A plastic cable tube stands still in the middle of a robot's elbow while everything round it turns. It needs something to hang on.

Zero is the elbow's axis, at the level of the lower ends of two 8 mm spacers. These stand at x ±45, y -35 and take M4 screws from below. The tube passes through the level at the axis: 17.8 outside, with a flat 7.8 from the axis on the +x side. The flat is 6 mm long and starts at the spacers' level, going down; a clip is fitted 3 mm below that level.

Turning screw heads pass 1.8 mm above the level. Below it 34 mm are free. The harness winding round the tube pulls with about 5 N at a radius of 32. It must not let the tube turn. Yearly need: 400.

With screw heads turning 1.8 mm above, the piece has to lie wholly under the spacers. A flat plate does that. The clip's place sets its thickness at 3 mm, and I laser-cut it from 304.

The hole is 18 mm with a flat 7.9 from the axis, 0.1 mm of play all round. The harness's pull is 5 N x 32 mm = 0.16 N m. It bears on the end of the flat, 4.3 mm from its middle, with 37 N, which the acetal stands over 3 mm of thickness.

The outline is a blunt triangle: 104 mm wide at the two screws, narrowing to a rounded end beyond the hole. That leaves 7 mm of metal round the hole and nothing where the harness comes up from behind. The M4 holes are 4.5. Tumbling rounds the edges, since cables pass close by.

The model, in FreeCAD:

```python
"""Elbow shaft bridge. Its hole has a flat, which keeps the hollow shaft from turning.
z = 0 is the plate's underside, 3 mm below the spacers' lower ends."""

import FreeCAD as App
import Part
from FreeCAD import Vector

SIDES = (-1, 1)
CLEAR = {2: 2.4, 2.5: 2.9, 3: 3.4, 4: 4.5, 5: 5.5, 6: 6.6, 8: 9, 10: 11}


def both(points):
    """Points and their mirror images across x = 0."""
    return [(side * x, *rest) for side in SIDES for x, *rest in points]


ELBOW_QUILL_D = 18
QUILL_PLAY = 0.2
BRIDGE_Z = (738, 741)
BRIDGE_SCREWS = both([(45, -35)])
QUILL_FLAT = 7.8


def outline(corners, height):
    """A plate with its polygon through (u, v, radius)."""
    points = [Vector(u, v, 0) for u, v, radius in corners]
    body = Part.Face(Part.makePolygon(points + points[:1])).extrude(Vector(0, 0, height))
    for u, v, radius in corners:
        middle = Vector(u, v, height / 2)
        body = body.makeFillet(radius, [e for e in body.Edges if e.CenterOfMass.distanceToPoint(middle) < 0.01])
    return body


def symmetric(corners, height):
    """An outline from its right half."""
    return outline([*corners, *[(-u, *rest) for u, *rest in reversed(corners)]], height)


(x, y), thickness, play = BRIDGE_SCREWS[1], BRIDGE_Z[1] - BRIDGE_Z[0], QUILL_PLAY / 2
part = symmetric([(x + 7, y - 7, 5), (x + 7, y + 4, 5), (7, 16, 10)], thickness)

bore = Part.makeCylinder(ELBOW_QUILL_D / 2, thickness)
part = part.cut(bore.common(Part.makeBox(x + QUILL_FLAT + play, 2 * x, thickness, Vector(-x, -x, 0))))

for u, v in BRIDGE_SCREWS:
    part = part.cut(Part.makeCylinder(CLEAR[4] / 2, thickness, Vector(u, v, 0)))

result = part
Part.show(result)
```
